- Turns a vertical steering shaft from a push-pull link, or the link from the shaft. It must have no play and must never slip.
- Shaft: 25.4 mm, either solid or an S355 tube with a 3.2 mm wall, with an 8 mm cross hole at right angles to the arm. Heights are from that hole's axis.
- Link: a ball joint on an M10 bolt, 60 mm from the shaft's axis; the ball's upper face is 9.5 mm below the cross hole's axis.
- Room: a bearing ends 12 mm below the cross hole's axis, and a plate starts 28.4 mm above it.
- Load: 60 N m by hand, so 1 kN in the link straight ahead and 1.15 kN at full lock, 30° either way, in both directions.
- Wet concrete and grit. The arm comes off for service.
- 80 a year.

A clamp removes the play but can slip; a cross pin can't slip but may work loose. The arm uses both. A 6.35 mm slit runs from the tail into the 25.4 mm bore, and an M8 bolt 21 mm behind the shaft's axis pinches it shut. An 8 mm spring pin through arm and shaft sets the angle. With 42.8 kN in double shear it would hold some 540 N m. In the tubular shaft the wall gives first: 3.2 x 8 mm at 355 MPa takes 9 kN a side, or some 200 N m, still over three times the load.

The arm is S355 plate, 19.05 mm thick, which leaves 5 mm of steel above and below the M8 bolt's 9 mm hole. Beside the bore, where the pin hole also cuts the section, each flank keeps 9.3 x 11 mm and sees about 21 MPa at its edge at 60 N m, or 24 MPa at full lock, where the link also pulls along the arm. The pinch bolt loads it far more: each kN puts at least 1.2 kN of tension in the flank, or 12 MPa. An 8.8 bolt's full 17 kN would make that 200 MPa, with the bending on top as the flank closes on the shaft, and this plate yields at 345 MPa. So the bolt is tightened to 15 N m, about 9 kN and 110 MPa, not to the usual 25 N m.

The outline is laser cut and tapers from 44 mm to the link's end. Bore and slit are milled, the cross holes drilled in a jig, and the arm is zinc plated.

CAD program (CadQuery, mm):

```python
"""Steering arm. The origin is on the shaft's axis at the arm's underside, 9.5 mm below the cross hole's axis; Y points to the link."""

import cadquery as cq

T19 = 19.05
CLEAR = {3: 3.4, 4: 4.5, 5: 5.5, 6: 6.6, 8: 9, 10: 11, 14: 15}  # ISO 273 clearance holes
SHAFT = 25.4
ARM_R = 60
ARM_W = 44
ARM_TAIL = 32
ARM_SLIT = 6.35
PINCH_Y = -21
ARM_PIN = 8

w = ARM_W / 2
arm = (
    cq.Workplane("XY")
    .polyline([(-w, -ARM_TAIL), (w, -ARM_TAIL), (w, 16), (11, ARM_R + 13), (-11, ARM_R + 13), (-w, 16)])
    .close()
    .extrude(T19)
)
for y, radius in [(-ARM_TAIL, 3), (16, 20), (ARM_R + 13, 9)]:
    arm = arm.edges("|Z").filter(lambda e: abs(e.Center().y - y) < 0.01).fillet(radius)

arm = (
    arm.faces(">Z")
    .workplane(origin=(0, 0, T19))
    .hole(SHAFT)
    .pushPoints([(0, ARM_R)])
    .hole(10.1)
)

cross_holes = (
    cq.Workplane("YZ", origin=(0, 0, T19 / 2))
    .circle(ARM_PIN / 2)
    .moveTo(PINCH_Y, 0)
    .circle(CLEAR[8] / 2)
    .extrude(ARM_W, both=True)
)
arm = arm.cut(cross_holes)

slit = (
    cq.Workplane("XY", origin=(0, -ARM_TAIL, 0))
    .box(ARM_SLIT, ARM_TAIL, T19, centered=(True, False, False))
)
arm = arm.cut(slit)

result = arm
```
